Where the floating cable enters our pool robot, the side panel needs a finished entry. Take the panel's outer face as zero.

The panel is 2.6 mm thick there and has a round hole of 26.7 mm. During assembly the cable's plug, 20 mm across, must pass through. Afterwards a soft sleeve moulded on the cable, 22.8 mm across at its widest, lies inside and ends 19 mm out. The chassis behind holds that sleeve and takes the cable's pull, so your part sees only side loads as the cable swings.

Stay within 25 mm of the panel. Expect sun, chlorine and the odd knock. One per robot, 20,000 a year; it is never removed.

A ring that nothing pulls on and nobody removes can be cemented, so it needs no screws. It is moulded in ASA, which stands the sun.

The 26.6 mm spigot fills the panel's thickness with 0.1 mm of play for the cement, and a small shoulder sets its depth. The bore is 23.2 mm: the plug passes with 1.6 mm all round, and the sleeve lies in it with 0.2 mm a side at the panel and 0.4 mm at its outer end, since draft opens the bore to 23.7 mm at the mouth, so the swinging cable is supported. The ring is 20.5 mm high and covers the sleeve's end by 1.5 mm.

Its outer half widens into a rounded collar 41 mm across, hollow underneath so that the section stays thin. The mould parts under this collar.

The part in OpenSCAD (millimetres):

```openscad
// Cable fitting. About its own axis, with the side panel at z = 0. The floating cable's plug passes through it, and its strain relief lies in it.

$fn = 96;

WALL = 2.6;  // covers
FITTING_D = 41;
FITTING_BORE = 23.2;
FITTING_SPIGOT = 26.6;

ARC_STEPS = 16;

function xy(p) = [p[0], p[1]];
function unit(v) = v / norm(v);

// The arc of radius r that rounds the corner at, with unit vectors a and b along its sides.
function arc(at, r, a, b) =
    let (
        half = acos(a * b) / 2,
        centre = at + unit(a + b) * r / sin(half),
        first = at + a * r / tan(half) - centre,
        start = atan2(first[1], first[0]),
        sweep = sign(cross(b, a)) * (180 - 2 * half)
    )
    [for (i = [0 : ARC_STEPS])
        let (t = start + sweep * i / ARC_STEPS)
        centre + r * [cos(t), sin(t)]];

// A closed outline through corners [u, v] or [u, v, radius].
function outline(points) =
    let (n = len(points))
    [for (i = [0 : n - 1])
        let (
            corner = points[i],
            at = xy(corner),
            before = xy(points[(i + n - 1) % n]),
            after = xy(points[(i + 1) % n])
        )
        each len(corner) > 2
            ? arc(at, corner[2], unit(before - at), unit(after - at))
            : [at]];

// The section [radius, z] revolved about z.
module turned(points) {
    rotate_extrude()
        polygon(outline(points));
}

r = FITTING_D / 2;
bore = FITTING_BORE / 2;
spigot = FITTING_SPIGOT / 2;

module fitting() {
    turned([
        [bore, -WALL],
        [spigot - 0.45, -WALL],
        [spigot - 0.05, 0.4 - WALL],
        [spigot, 0],
        [14.3, 0],
        [14.7, 16.4],
        [r - 2.6, 14.4],
        [r - 2.5, 11],
        [r, 11],
        [r - 0.2, 16, 2.5],
        [13.6, 20.5, 1.5],
        [bore + 0.25, 20.5]
    ]);
}

fitting();
```
